- Holds a plug-in relay in a 6.2 mm wide socket and ejects it by finger. 500,000 a year, dry cabinet, V-0.
- Datum: pivot axis. x runs toward the relay, z up, y across the width from 0 to 6.2.
- Pivot holes: 2.0 diameter, at y 0 to 3.4 and 5.4 to 6.2.
- Relay: in a bay from x 1.1 to 29.4, underside z 1.5, top z 16.5 to 16.8. Pins at y 2, 0.5 thick and 3.5 long, grip it with about 9 N. Lift it clear of them.
- Room under the relay: y 3.4 to 5.4, to x 14.2.
- Rest when shut: a ledge from (0.9, -3.2) to (13.9, -0.6).
- Tower around the lever: inside y 0.8 to 5.4; its roof falls from (1.1, 16.7) to (-8.3, 14). Its wall stops the swing at 19 degrees.
- Detent: a sprung pip at x -5.3 to -2.55, z 14.1 to 15.5, reaching in to y 4.35 from a finger face at y 4.9.
- Finger push: up to 30 N.

The relay has to rise more than 3.5 mm within 19 degrees, so I run the foot out to x 13.9. Its rounded toe then lifts 4.0. The foot is 1.8 thick and passes beside the pins. Its top falls 0.3 toward the toe, so the lift starts gently while the nose swings away.

The nose reaches about 2.5 over the relay's edge, 0.25 above the tallest one.

With 30 N about 22 above the pivot, the foot's 4.7 x 1.8 root sees some 90 MPa and the stem some 110. That calls for glass-filled polyamide, PA6-GF30 V0, although a normal eject needs far less. Injection moulding gives head, stem, foot and 1.8 pivot stubs in one shot, with the stubs along the pull.

The stem's back is cut to y 4.8 along an arc about the pivot. It clears the finger there and meets only the pip, which rests on one side of the stem when shut and on the other when open. The head stays 0.2 inside each face.

The model, in CadQuery:

```python
"""Lever, in the socket's coordinates: the brief's datum, the pivot axis, lies at x -7.4, z 56.3 here; y is the same."""

import math

import cadquery as cq

WIDTH, WALL, DRAFT, PLAY, EDGE_R = 6.2, 0.8, 0.5, 0.1, 0.2
SEAT = WIDTH - WALL
BAY_Z = 57.5
GUIDE_TOP = 73
RELAY_Z = 57.8  # underside of the seated relay
PIVOT = (-7.4, 56.3)
PIVOT_D = 2
FOOT_Y, LEVER_BACK, HEAD_PLAY, WINDOW_TOP = 3.5, SEAT - PLAY, 0.2, 59.2
HEEL, TOE, STEM_X0, STEM_X1, STEM_Z, ELBOW_X = (-6.5, 53.1), (6.5, 55.7), -10, -7.75, 58.3, -12.3
FOOT = [HEEL, (*TOE, 0.3), (TOE[0], BAY_Z, 0.5), (-2, RELAY_Z), (STEM_X1, RELAY_Z, 1.6), (STEM_X1, 70), (STEM_X0, 70),
        (ELBOW_X, WINDOW_TOP), (ELBOW_X, 56.5, 3), (-9.6, HEEL[1], 3)]
HEAD = [(-15.9, 70.8), (-14.5, 71.4), (-13.4, 72.1), (-9.8, 73.1, 12), (-6.6, 73.5), (-5.4, 73.35), (-3.7, 74.6, 0.4), (-4.3, 75.6, 1),
        (-4.3, 77.4), (-3.8, 80.1, 0.5), (-5.2, 80, 0.5), (-7.3, 76.3, 0.4), (-6.7, 75), (-9.3, 74.7), (-9.9, 75.6, 0.4),
        (-10.5, 74.6), (-13.5, 74.2), (-12.9, 75.2, 0.4), (-13.15, 76.1, 0.3), (-13.55, 76.2), (-13.9, 77.3, 0.6), (-15.9, 77.1, 1)]
FINGER_Y = 4.9
TRACK_D = (16.8, 33.4)


def outline(points):
    """A polygon whose corners may carry a radius."""
    corners = [p[:2] for p in points]
    s = cq.Sketch().polygon([*corners, corners[0]])
    for x, z, r in (p for p in points if len(p) == 3):
        s = s.reset().vertices(cq.selectors.NearestToPointSelector((x, z, 0))).fillet(r)
    return s.reset()


def patch(x0, z0, x1, z1):
    return outline([(x0, z0), (x1, z0), (x1, z1), (x0, z1)])


def disc(centre, d):
    return cq.Sketch().push([centre]).circle(d / 2)


def across(sketch, y0, y1):
    """Extrudes a side view from y0 to y1."""
    return cq.Workplane("XZ", origin=(0, y0, 0)).placeSketch(sketch).extrude(y0 - y1)


def drafted(sketch, y0, y1):
    """Lofts a side view from y0 to y1, narrowing by the draft with sharp corners."""
    wire = sketch.reset().wires().val()
    inset = abs(y1 - y0) * math.tan(math.radians(DRAFT))
    end = wire.offset2D(-inset, "intersection")[0].moved(cq.Location((0, 0, y0 - y1)))
    solid = cq.Solid.makeLoft([wire, end], True)
    return cq.Workplane(obj=solid.moved(cq.Plane.named("XZ", (0, y0, 0)).location))


def finger_track():
    return disc(PIVOT, TRACK_D[1]).circle(TRACK_D[0] / 2, mode="s").reset()


def make_lever():
    head = outline(HEAD)
    return (
        drafted(head, LEVER_BACK, HEAD_PLAY)
        .union(drafted(head, LEVER_BACK, WIDTH - HEAD_PLAY))
        .faces("<Y or >Y").edges().fillet(EDGE_R)
        .union(across(outline(FOOT), LEVER_BACK, FOOT_Y))
        .union(drafted(patch(STEM_X0, STEM_Z, STEM_X1, GUIDE_TOP + 0.7), LEVER_BACK, WALL + PLAY))
        .cut(across(finger_track(), LEVER_BACK, FINGER_Y - PLAY))
        .union(across(disc(PIVOT, PIVOT_D - 2 * PLAY), WIDTH - PLAY, PLAY))
    )


result = make_lever()
```
